A doner grill has a flat, drained deck under its upright skewer. Scraps should be kept from the drain. We need a tray that lies on the deck and catches them; 25 a year.

Datum: skewer axis, deck surface; y to the rear.
- A fixed collar, 60 mm across, stands on the axis to 28 mm height. A 99 mm cap covers it from 30 mm up.
- A deck rim, 12 mm high, has its inner face at y = -92.
- Walls stand at x = ±315. Screw heads sit at x = ±298, y = -45.
- The burner housing passes over the deck at 38 mm height.
- The deck's own drain is at x = 370, y = -5 and stays open.
- The tray must come out to the front while a 400 kg stack stands on the skewer.
- Fat must run off it onto the deck. Hot fat, daily washing.

The skewer cannot be lifted to free the tray, so the tray has to pass the collar. A 66 mm slot runs from the axis out through the rear edge and leaves 3 mm round the collar. The tray is lifted over the 12 mm rim and drawn forward, with its floor still below the cap.

It measures 550 x 403 mm, from y = -88 to 315. That keeps it 4 mm behind the rim and inside the screw heads. Front and sides are folded up 22 mm to hold scraps and stay under the burner housing. The rear and the slot have no wall, so fat runs out there onto the deck. Scraps can leave the same way: fat carries small ones over the open edges, and behind the cap the slot leaves 66 x 265 mm of deck bare. The tray alone therefore does not keep scraps from the drain. So I ask the deck's designer for a strainer over the drain's 36 mm bore: a perforated cap, 60 mm across and 25 mm high, with 4 mm holes from its foot up, emptied at each washing. Three legs under its top reach 10 mm into the bore, so that washing doesn't shift it. It holds back scraps larger than 4 mm and lets the fat through. The tray leaves it room: the cap stands 65 mm beside the tray and 13 mm below the burner housing.

I use 1.5 mm 304 stainless for fat and washing. Laser cutting makes the slot with the outline, and three folds finish the form without tooling.

The part in build123d (millimetres):

```python
"""Drip tray. Catches scraps and lets the fat run out at the rear; its slot lets it out to the front under a loaded skewer."""

from math import acos, tan
from build123d import *

SHEET = 1.5  # thickness of the tray's sheet
CORNER_GAP = 0.2  # between flanges that are welded together
TRAY_X, TRAY_Y, TRAY_H, TRAY_SLOT = 275, (-88, 315), 22, 66  # about the skewer
SIDES = (-1, 1)
CUT = Mode.SUBTRACT


def both(half):
    return -half, half


class Block(BasePartObject):
    """A box between two sizes on each axis."""

    def __init__(self, x, y, z, mode=Mode.ADD):
        x, y, z = sorted(x), sorted(y), sorted(z)
        super().__init__(Solid.make_box(x[1] - x[0], y[1] - y[0], z[1] - z[0], Plane((x[0], y[0], z[0]))), mode=mode)


def folded(line, t, plane=Plane.XY, radius=None):
    """The section of bent sheet along the corners of its middle line; the inside radius is one thickness, more from 3 mm."""
    middle = (radius or (t if t < 3 else t + 1)) + t / 2
    points = [Vector(*p) for p in line]
    ways = [(b - a).normalized() for a, b in zip(points, points[1:])]
    edges, ends = [], []
    for side in SIDES:
        aside = [Vector(-w.Y, w.X) * (side * t / 2) for w in ways]
        start = here = points[0] + aside[0]
        for k, corner in enumerate(points[1:-1]):
            setback = middle * tan(acos(ways[k].dot(ways[k + 1])) / 2)
            first, last = corner - ways[k] * setback + aside[k], corner + ways[k + 1] * setback + aside[k + 1]
            edges += [Edge.make_line(here, first), Edge.make_tangent_arc(first, ways[k], last)]
            here = last
        edges.append(Edge.make_line(here, points[-1] + aside[-1]))
        ends.append((start, points[-1] + aside[-1]))
    face = Face(Wire(edges + [Edge.make_line(a, b) for a, b in zip(*ends)]))
    return plane * (face if face.normal_at().Z > 0 else -face)


def pan(x, y, t, left=0, right=0, front=0, rear=0, floor=0, way=1, shut=False):
    """Adds a sheet with folded-up edges of these heights; x and y are outside sizes, way -1 folds them down.
    In a shut pan the edges meet, and its corners and their reliefs are TIG-welded tight."""
    def middle(span, first, last):
        a, b, level = span[0] + t / 2, span[1] - t / 2, floor + way * t / 2
        return ([(a, floor + way * first), (a, level)] if first else [(span[0], level)]) + ([(b, level), (b, floor + way * last)] if last else [(span[1], level)])

    def flat(span, first, last):
        return span[0] + 2 * t * bool(first), span[1] - 2 * t * bool(last)

    (x0, x1), (y0, y1) = flat(x, left, right), flat(y, front, rear)
    extrude(folded(middle(x, left, right), t, Plane.XZ.offset(-y1)), y1 - y0)
    if front or rear:
        extrude(folded(middle(y, front, rear), t, Plane.YZ.offset(x0)), x1 - x0)
    if shut:  # the weld metal in the corners is not drawn
        wide, deep = [(a + t + CORNER_GAP, b - t - CORNER_GAP) for a, b in (x, y)]
        for along_x, along_y, height in (((x[0], x[0] + t), deep, left), ((x[1] - t, x[1]), deep, right), (wide, (y[0], y[0] + t), front), (wide, (y[1] - t, y[1]), rear)):
            Block(along_x, along_y, (floor + way * 2 * t, floor + way * height))


with BuildPart() as p:
    pan(both(TRAY_X), TRAY_Y, SHEET, TRAY_H, TRAY_H, TRAY_H)
    with BuildSketch():
        SlotCenterPoint((0, TRAY_Y[1]), (0, 0), TRAY_SLOT)
    extrude(amount=SHEET, mode=CUT)

result = p.part
```
